- In a prosthetic foot made of two spring leaves, the lower leaf swings up at each heel strike and lands on the upper one. This part lies between them.
- Heights are from the floor. The leg's axis leans back 2°; x runs forward from its point 105 mm over the floor.
- Upper leaf's underside: 15.9 mm high at x = 14, 12.4 mm at x = 23, 10.0 mm at x = 38. It is at least 45 mm wide.
- Lower leaf's top at rest: 9.4 mm high at x = 28, sloping down 3.8° toward the toe. Behind x = 28 it curves away downward.
- Load: 2.8 kN per step, a million steps a year, with the contact rolling rearward as load rises.
- Wet, sometimes chlorinated surroundings.
- A clinic must be able to renew it from behind with the foot assembled.
- 1,500 a year, plus spares.

A rolling contact wants one smooth face, so the underside is a single flat that continues the lower leaf's slope. The arch rolls back along it, and the heel stiffens as it sinks. The upper face copies the leaf above, to which it is glued.

That makes a wedge 24 mm long, about 5.4 mm thick at the rear and 1.2 mm at the front. It slides in thin end first and comes out the same way. At 43 mm wide it stays at least 1 mm inside the leaf's edges.

TPU of 95 Shore A is hard enough to pass the load on and soft enough to spare the laminate. It must be a polyether grade, as polyester grades break down in water. Its wear life has to be tested.

The curved upper face suits a simple mould, parted at the flat underside and gated at the thick end. The sides have 2° of draft, and the corners are R8 at the rear and R3 in front.

The model, in FreeCAD:

```python
"""Wear pad, in its own frame: the flat underside lies on z = 0, and x runs forward along it from the rear edge.

In the foot that edge is at x = 14, 10.3 mm over the floor, and the underside slopes down 3.8 degrees toward the toe.
The keel is both leaves in one; the sole plate is the lower leaf.
"""

import math
import FreeCAD as App
import Part
from FreeCAD import Vector

BUILD_HEIGHT = 105
LEAN = 2  # without the shoe's heel under it, the leg's axis leans back
SEAT_X = -18.5  # the shank's front face, behind the leg's axis
SHANK_T = 8.5
BEND_Z = -26
BEND_R = 62
BEND_SWELL = 1  # the back starts to bend this much lower, so the laminate is thickest in the bend
BACK_ANGLE = 70
KEEL_UNDER = [(40, 9.8), (62, 8)]  # x, z
FORK_ROOT = (130, 2.6)
FORK_SLOPE = 3.8
SEAM_X = 86
SEAM_GAP = 0.2
PAD_X = (14, 38)
PAD_W = 43
PAD_CORNER_R = (8, 3)  # rear and front
PAD_DRAFT = 2
BACK_R = BEND_R + SHANK_T
BACK_CENTRE = (SEAT_X + BEND_R, BEND_Z - BEND_SWELL)
ROOM = 200  # larger than any piece


def turned(vector, angle):
    """A vector of the side view, turned from x toward z."""
    return App.Rotation(Vector(0, -1, 0), angle).multVec(vector)


def on_floor(x, z):
    """A point given about the leg's axis, as x and height over the floor."""
    return turned(Vector(x, 0, z), LEAN) + Vector(0, 0, BUILD_HEIGHT)


def in_bend(centre, radius, angle):
    """A point of the keel's bend, so many degrees below the shank."""
    return on_floor(*centre) + turned(Vector(-radius, 0, 0), LEAN + angle)


def tangent_at(angle):
    return turned(Vector(0, 0, -1), LEAN + angle)


def in_fork(x, above=0):
    """A point of the flat between the leaves, in side view."""
    return Vector(x, 0, FORK_ROOT[1] + (FORK_ROOT[0] - x) * math.tan(math.radians(FORK_SLOPE)) + above)


def on_fork(x):
    """A place on that flat, square to it."""
    return App.Placement(in_fork(x), App.Rotation(Vector(0, 1, 0), FORK_SLOPE))


def keel_side():
    """The room over the upper leaf's underside, in side view."""
    forward = turned(Vector(1, 0, 0), -FORK_SLOPE)
    start, middle, end = [in_bend(BACK_CENTRE, BACK_R, angle) for angle in (0, BACK_ANGLE / 2, BACK_ANGLE)]
    seam = in_fork(SEAM_X, SEAM_GAP)
    bend = Part.Arc(start, middle, end)
    under = Part.BSplineCurve()
    under.interpolate(
        Points=[end] + [Vector(x, 0, z) for x, z in KEEL_UNDER] + [seam],
        InitialTangent=tangent_at(BACK_ANGLE),
        FinalTangent=forward,
    )
    close = Part.LineSegment(seam, start)
    return Part.Face(Part.Wire([bend.toShape(), under.toShape(), close.toShape()]))


def across(side):
    """A side view, drawn out wider than the foot."""
    return side.translated(Vector(0, -ROOM / 2, 0)).extrude(Vector(0, ROOM, 0))


def outline(z):
    """The pad's outline at a height, drawn in by the draft."""
    inset = z * math.tan(math.radians(PAD_DRAFT))
    rear, front = [radius - inset for radius in PAD_CORNER_R]
    x_rear = PAD_CORNER_R[0]
    x_front = PAD_X[1] - PAD_X[0] - PAD_CORNER_R[1]
    y_rear, y_front = [PAD_W / 2 - radius for radius in PAD_CORNER_R]
    corners = [
        Part.makeCircle(front, Vector(x_front, -y_front, z), Vector(0, 0, 1), 270, 360),
        Part.makeCircle(front, Vector(x_front, y_front, z), Vector(0, 0, 1), 0, 90),
        Part.makeCircle(rear, Vector(x_rear, y_rear, z), Vector(0, 0, 1), 90, 180),
        Part.makeCircle(rear, Vector(x_rear, -y_rear, z), Vector(0, 0, 1), 180, 270),
    ]
    edges = []
    for i, corner in enumerate(corners):
        before = corners[i - 1]
        edges.append(Part.makeLine(before.valueAt(before.LastParameter), corner.valueAt(corner.FirstParameter)))
        edges.append(corner)
    return Part.Wire(edges)


leaf = across(keel_side()).transformed(on_fork(PAD_X[0]).inverse().toMatrix())
pad = Part.makeLoft([outline(0), outline(SHANK_T)], True, True)

result = pad.cut(leaf)
Part.show(result)
```
